- Carries two suspension arms, one each side of an indoor robot, which swing by 5 degrees down and 7 up.
- Datum: the robot's centre line; all positions are the same left and right.
- Frame lugs with 20 mm bores, 81 to 89 mm out. An M5 set screw from below, 85 mm out, keeps the part from turning.
- Each arm has two bushes of 20 mm bore, flange to flange 90 to 151 mm out.
- A 1 mm shim lies at each end of them, one against the lug and one outside; 0.2 mm of end play is wanted, and the arm must not come off.
- Load: up to 740 N upward on each side, at the tyre, 180 mm out.
- An arm must be removable without dismantling the frame.
- 400 a year.

The tyre's load acts well outboard of the lug: 740 N × (180 − 85) mm = 70 N m. Two stub pins would hand that moment to the frame. One shaft from side to side lets the left and right moments balance inside it, and the lugs carry only force.

At 19.96 mm the section modulus is 781 mm³, so the stress is 90 N/mm². C45 yields at about 300. The 0.04 mm under the bore lets the bushes turn and the shaft slide in by hand. The part is bright bar, faced and grooved on a lathe, then ground for the bushes.

Grooves of 19 mm diameter and 1.3 mm width start 152.2 mm out: flange at 151, play 0.2, shim 1. Each takes a standard circlip. The shaft ends at 157 mm, which leaves 3.5 mm of metal outside the groove. With no shoulder anywhere, it can be pushed across to let an arm down. Chamfers of 1 mm lead it into the bushes.

The model, in FreeCAD:

```python
"""Pivot shaft, drawn along z, with the robot's centre line at z = 0. Runs through the frame lugs on both sides, so that they take no bending; pushed across, it lets an arm down."""

import FreeCAD as App
import Part
from FreeCAD import Vector

WALL_Y = 81
SHAFT_D = 20
LUG_T = 8
PIVOT_TUBE_L = 58
BUSH_FLANGE = 1.5
THRUST_T = 1
PIVOT_TUBE_Y = WALL_Y + LUG_T + THRUST_T + BUSH_FLANGE + PIVOT_TUBE_L / 2
SHAFT_PLAY, END_PLAY = 0.04, 0.2  # the shims are chosen at assembly for the end play
GROOVE_D, GROOVE_W = 19, 1.3  # for circlip DIN 471 20 x 1.2
GROOVE_Y = PIVOT_TUBE_Y + PIVOT_TUBE_L / 2 + BUSH_FLANGE + END_PLAY + THRUST_T
SHAFT_HALF = 157

shaft = Part.makeCylinder((SHAFT_D - SHAFT_PLAY) / 2, 2 * SHAFT_HALF, Vector(0, 0, -SHAFT_HALF))
shaft = shaft.makeChamfer(1, [e for e in shaft.Edges if isinstance(e.Curve, Part.Circle)])
for z in (GROOVE_Y, -GROOVE_Y - GROOVE_W):
    ring = Part.makeCylinder(SHAFT_D / 2, GROOVE_W, Vector(0, 0, z))
    ring = ring.cut(Part.makeCylinder(GROOVE_D / 2, GROOVE_W, Vector(0, 0, z)))
    shaft = shaft.cut(ring)

result = shaft
Part.show(result)
```
